A slip clutch lets a camera mast give way when it hits a duct. The mast is squeezed between two friction washers on a motor shaft. Your part presses on the outer washer, turns with the shaft, and slides along it as the lining wears.

- **Shaft:** 8 mm diameter. Its last 10 mm have a flat 3 mm from the centre, starting 1 mm before the washer's outer face. Beyond that face 9 mm of shaft remain, for your part, the springs and an end cap.
- **Washer:** 24 mm outside, 8.2 mm bore.
- **Disc springs:** four, 4 mm high together when pressed. The first stands on your part with the edge of its 8.2 mm bore and pushes with 465 N.

The clutch slips at 2.6 N m, half of it through each washer. It must not rust in store. Thirty a year.

The spring pushes near the shaft, but the lining needs pressure over its whole width. The plate is therefore 3 mm thick, to spread 465 N from an 8.2 mm ring out to 24 mm. It leaves 6 mm of shaft for springs and cap.

It is laser-cut from 304 stainless sheet. The sheet's rolled face is already flat and smooth enough to rub on, and it does not rust onto the lining. No machining follows, only handwork: the edges are deburred, since a burr would score the lining, and the hole is fitted to the shaft.

The hole is a D: 8.1 mm round, with its flat 3.05 mm from the centre. The 0.05 mm of play lets the plate slide as the lining wears. Laser cutting holds such a hole to about 0.1 mm, which can use up that play, so each plate is tried on a shaft and its hole filed until it slides freely. The flat carries half the slip torque, 1.3 N m. Taken at the flat's edge, 2.65 mm off centre, that is about 490 N, which is why the part is steel.

The model, in build123d:

```python
"""Clutch plate. The clutch's sliding disc; the shaft's flat drives it."""

from build123d import *

MAST_SHAFT_D = 8
MAST_FLAT = 1
CLUTCH_D = 24
CLUTCH_PLATE_T = 3

bore = MAST_SHAFT_D / 2 + 0.05
with BuildPart() as plate:
    with BuildSketch():
        Circle(CLUTCH_D / 2)
        Circle(bore, mode=Mode.SUBTRACT)
        with Locations((bore - MAST_FLAT, 0)):
            Rectangle(2 * MAST_FLAT, MAST_SHAFT_D, align=(Align.MIN, Align.CENTER))
    extrude(amount=CLUTCH_PLATE_T)

result = plate.part
```
